- One half of a closed, greased worm gearbox that runs in wet soil under a garden tiller. The other half closes on z = 0 and is drawn to suit.
- Datum: tine axis on the joint; x rearward, y up, z outward.
- Wheel: 73 mm across and 10 wide, hub 30 across and 20 wide, centred on the joint, with a 1 mm thrust washer between each end of the hub and the bush flange.
- Tine shaft, 16 mm: bush 22 × 13 with a 28 × 3 flange, flange seat at z = 14.2; seal 26 × 7 from z = 32.5.
- Worm at x = −41.4, thread 18 across: bearings 22 × 7 from y = −31 and 30 × 9 from y = 61; seal 22 × 7 from y = 73.
- Motor frame sits on y = 127, with M6 threads at x = −41.4 ± 47, z = 27.
- Drive: a 6.35 mm flexible shaft comes down through the top face to the worm; its coupler, 16 across, reaches down to y = 126.
- Worm thrust 740 N at the upper bearing. The handle puts 113 Nm fore and aft on the top face, shared by both halves.
- Tines sweep past: stay below z = 50 within 60 mm of the axis, and below z = 24 from there to 105 mm.
- 50,000 a year.

The half has to hold two crossed shafts in line, keep grease in and stay slim between the tines. At this volume I die-cast it in A380, with about 3 mm of wall round the wheel and 3.5 mm round the worm, and draft on all that the die forms. The joint, top face and seats carry 0.3 to 1.1 mm of stock, and the worm's seats are machined in one set-up with the joint.

The upper bearing has 0.2 mm of play at each end and takes the thrust; the lower has 0.6 mm and floats. Each worm seat has a relief at its shoulders, so the cutter needn't finish a corner.

The top flange is 7 mm thick. The handle's 113 Nm over bolts 94 mm apart is 1,200 N, shared by two bolts, and two hollow-curved gussets carry it down to the barrel and leave the tines their room.

Six M5 clearance holes and two dowel holes meet the other half. A groove in the joint, 1.4 mm wide and 0.8 mm deep, lets the case breathe, and an M8 × 1 hole takes a grease plug.

The part in CadQuery (millimetres):

```python
"""Gearcase right."""

import cadquery as cq
from math import asin, cos, degrees, radians, tan

MODULE = 1.5
TEETH = 45
WORM_D = 15
HELIX = degrees(asin(MODULE / WORM_D))
WHEEL_D = MODULE * TEETH / cos(radians(HELIX))
CENTRES = (WHEEL_D + WORM_D) / 2
FOOT_BEARING, HEAD_BEARING, INPUT_SEAL = (8, 22, 7, -31), (10, 30, 9, 61), (10, 22, 7, 73)  # 608, 6200, DIN 3760: bore, outside, width, height
WORM_SEATS = (FOOT_BEARING, HEAD_BEARING, INPUT_SEAL)
END_PLAY = (0.6, 0.2, 0.2)  # at each end of these seats: the head bearing takes the thrust, the foot bearing floats
BUSH_D = 22
BUSH_Z = 14.2
OUTPUT_SEAL = (16, 26, 7)
SEAL_Z = 32.5
WEB, LUG_H, BOSS_END, STOCK = 6, 10, 40, 0.4
DECK, FLANGE_T, FLANGE_HALF = 127, 7, 54  # top flange
FLANGE_BOLTS = (27, 47)  # across, along
CASE_SCREWS = [(-CENTRES - 27, 106), (-CENTRES + 27, 106), (-CENTRES - 22, 45), (8, 44), (40.5, -19), (-24, -38)]
DOWELS, DOWEL_TIGHT, DOWEL_SLIP = [(-20, 41), (-CENTRES - 29, 114.5)], 3.99, 4.03  # ISO 2338 4 x 10: they line up the two bushes
CASE_OUTLINE = [(-CENTRES - 19, -39, 12), (-27, -39.5, 5), (-18, -43.5, 20), (44, -43.5, 43), (44, 43.5, 43), (-CENTRES + 23, 50, 12),
                (-CENTRES + 23, 90, 20), (-CENTRES + 40, 123, 1), (-CENTRES - 40, 123, 1), (-CENTRES - 23, 90, 20), (-CENTRES - 23, 52, 20), (-CENTRES - 20, 36, 20)]
SEAT_RELIEF, PLUG_AT, PLUG_Z, BOLT_SEAT_Z = 1.5, (-31.6, 0), 20, 20
VENT_X, VENT_FROM, VENT_TO, VENT_W = -CENTRES + 19.4, 53, 88, 1.6  # a groove in the joint lets the case breathe into its dry neck


def slope(angle):
    return tan(radians(angle))


def rounded(corners, inset=0, z=0):
    """A wire through anticlockwise corners (x, y, radius) at height z, drawn in by inset."""
    points = [cq.Vector(x, y) for x, y, _ in corners]
    outline = cq.Workplane("XY", origin=(0, 0, z))
    for k, (here, (_, _, r)) in enumerate(zip(points, corners)):
        come, go = (here - points[k - 1]).normalized(), (points[(k + 1) % len(points)] - here).normalized()
        half, hand = come.getAngle(go) / 2, 1 if come.cross(go).z > 0 else -1
        inward, r = (go - come).normalized(), r and max(r - hand * inset, 0.3)
        here = here + inward * (hand * inset / cos(half))
        start = here - come * (r * tan(half))
        outline = outline.lineTo(start.x, start.y) if k else outline.moveTo(start.x, start.y)
        if r:
            outline = outline.threePointArc(here + inward * (r * (1 / cos(half) - 1)), here + go * (r * tan(half)))
    return outline.close().val()


def oblong(x0, y0, x1, y1, r=0):
    return [(x0, y0, r), (x1, y0, r), (x1, y1, r), (x0, y1, r)]


def drafted(corners, z0, z1, draft=1, inset=0):
    """An extrusion from z0 that narrows toward z1."""
    return cq.Solid.makeLoft([rounded(corners, inset, z0), rounded(corners, inset + abs(z1 - z0) * slope(draft), z1)], True)


def post(at, d, z0, z1, draft=1):
    """A boss or core pin, d across at z1, that widens toward z0."""
    height = abs(z1 - z0)
    return cq.Solid.makeCone(d / 2, d / 2 + height * slope(draft), height, cq.Vector(*at, z1), cq.Vector(0, 0, z0 - z1))


def turned(*profile, plane="XZ", origin=(0, 0, 0)):
    """A solid of revolution about the plane's y axis through (radius, height)."""
    return cq.Workplane(plane, origin=origin).polyline(profile).close().revolve(360, (0, 0, 0), (0, 1, 0))


def trough(r, y0, y1):
    """A half-round hollow along the worm, y0 to y1 long at its floor, with drafted ends."""
    barrel = cq.Workplane("XZ", origin=(-CENTRES, y1 + 2, 0)).circle(r).extrude(y1 - y0 + 4)
    return barrel.intersect(drafted(oblong(-CENTRES - r - 2, y0, -CENTRES + r + 2, y1), r + 0.5, -1, -1.5))


def case_hollows():
    """What the core half of the die forms: wheel chamber, worm passage, vent, and seats with a relief at each shoulder."""
    hollows = turned((0, -1), (37.8, -1), (37.1, 10.5), (35.8, 11.8), (24, 12), (18, 21.5), (15.6, 21.5), (15, BUSH_Z - STOCK), (BUSH_D / 2 - 0.3, BUSH_Z - STOCK), (BUSH_D / 2 - 0.8, SEAL_Z + STOCK), (0, SEAL_Z + STOCK))
    hollows = hollows.add(trough(9, -32.5, 85)).add(trough(12, -20, 57)).add(trough(15, 83, DECK + 3))
    vent = [(-CENTRES, VENT_FROM), (VENT_X, VENT_FROM), (VENT_X, VENT_TO), (-CENTRES, VENT_TO), (-CENTRES, VENT_TO - VENT_W), (VENT_X - VENT_W, VENT_TO - VENT_W), (VENT_X - VENT_W, VENT_FROM + VENT_W), (-CENTRES, VENT_FROM + VENT_W)]
    hollows = hollows.add(drafted([(x, y, 0) for x, y in vent], -1, VENT_W / 2, 5))
    for (_, outside, width, y), play in zip(WORM_SEATS, END_PLAY):
        hollows = hollows.add(trough(outside / 2 - STOCK, y + 1, y + width - 1))
        for ends in [(y - play, y + SEAT_RELIEF), (y + width - SEAT_RELIEF, y + width + play)]:
            hollows = hollows.add(trough(outside / 2 + STOCK, *ends))
    return hollows


def case_casting(right):
    """One half as it leaves the die, with stock on the joint, the top flange and the seats."""
    joint, under = -STOCK, DECK - FLANGE_T
    case = cq.Workplane(obj=drafted(CASE_OUTLINE, joint, WEB, 3)).faces(">Z").edges().fillet(0.6)
    case = case.union(turned((0, 1), (40.8, 1), (40.2, 12), (37.5, 15), (27, 15.6), (23, 23), (17.5, 29), (16.3, 29.3), (16, BOSS_END), (0, BOSS_END)))  # drum and boss
    case = case.union(turned((0, -36.5), (11, -35), (14, -32), (15.5, -27), (15.5, 56), (18.3, 59), (18.3, under + 2), (0, under + 2),
                             plane="ZY", origin=(-CENTRES, 0, 0)))  # worm barrel
    case = case.union(cq.Workplane(obj=drafted(oblong(-CENTRES - FLANGE_HALF, under - 0.5, -CENTRES + FLANGE_HALF, DECK + 1.1, 2), joint, BOSS_END)))
    for x in (-CENTRES - 16, -CENTRES + 16):  # gussets with a hollow curve
        gusset = cq.Workplane(obj=drafted(oblong(x - 2.2, 84, x + 2.2, under + 2), 2, BOSS_END - 1))
        case = case.union(gusset.cut(cq.Workplane("YZ", origin=(x - 5, 82, 53)).circle(38.5).extrude(10)))
    for at in CASE_SCREWS:
        case = case.union(post(at, 10.5, joint, LUG_H, 3))
    if right:
        case = case.union(post(PLUG_AT, 14, 12, PLUG_Z, 3))
    case = case.intersect(cq.Workplane("XY", origin=(0, 0, joint)).box(400, 400, 100, centered=(True, True, False)))
    case = case.cut(case_hollows().add(post((0, 0), OUTPUT_SEAL[1] - 1.2, BOSS_END + 1, SEAL_Z + STOCK, 2)))
    for at in CASE_SCREWS:
        case = case.cut(post(at, 3, LUG_H + 1, -1, 2))
    if right:
        case = case.cut(post(PLUG_AT, 5.5, PLUG_Z + 1, 11, 2))
    return case


right = True

across, along = FLANGE_BOLTS
case = case_casting(right).intersect(cq.Workplane("XY").box(400, 2 * DECK, 100, centered=(True, True, False)))
for _, outside, width, y in WORM_SEATS:  # finished half by half, in one set-up with the joint, not line-bored as a pair
    case = case.cut(cq.Workplane("XZ", origin=(-CENTRES, y + width - 0.5, 0)).circle(outside / 2).extrude(width - 1))
case = case.cut(turned((0, 12), (15.3, 12), (15.3, BUSH_Z), (BUSH_D / 2, BUSH_Z), (BUSH_D / 2, SEAL_Z), (OUTPUT_SEAL[1] / 2, SEAL_Z), (OUTPUT_SEAL[1] / 2, BOSS_END), (0, BOSS_END)))
for side in (-1, 1):
    case = case.cut(
        cq.Workplane("XY", origin=(-CENTRES + side * (along + 5), DECK - FLANGE_T - 3.5, BOLT_SEAT_Z))
        .slot2D(22 + 8, 8).extrude(BOSS_END)
    )  # flat seat for the bolt head
    case = case.cut(cq.Workplane("XZ", origin=(-CENTRES + side * along, DECK, across)).circle(3.3).extrude(1.5 * FLANGE_T))
case = case.cut(cq.Workplane("XY").pushPoints(CASE_SCREWS).circle(5.5 / 2 if right else 5 / 2).extrude(LUG_H))  # M5 clearance on the right, tapped on the left
case = case.cut(cq.Workplane("XY").pushPoints(DOWELS).circle((DOWEL_SLIP if right else DOWEL_TIGHT) / 2).extrude(WEB))
if right:
    case = case.cut(cq.Workplane("XY", origin=(*PLUG_AT, 6)).circle(8 / 2).extrude(PLUG_Z - 6))  # M8 x 1

result = case
```
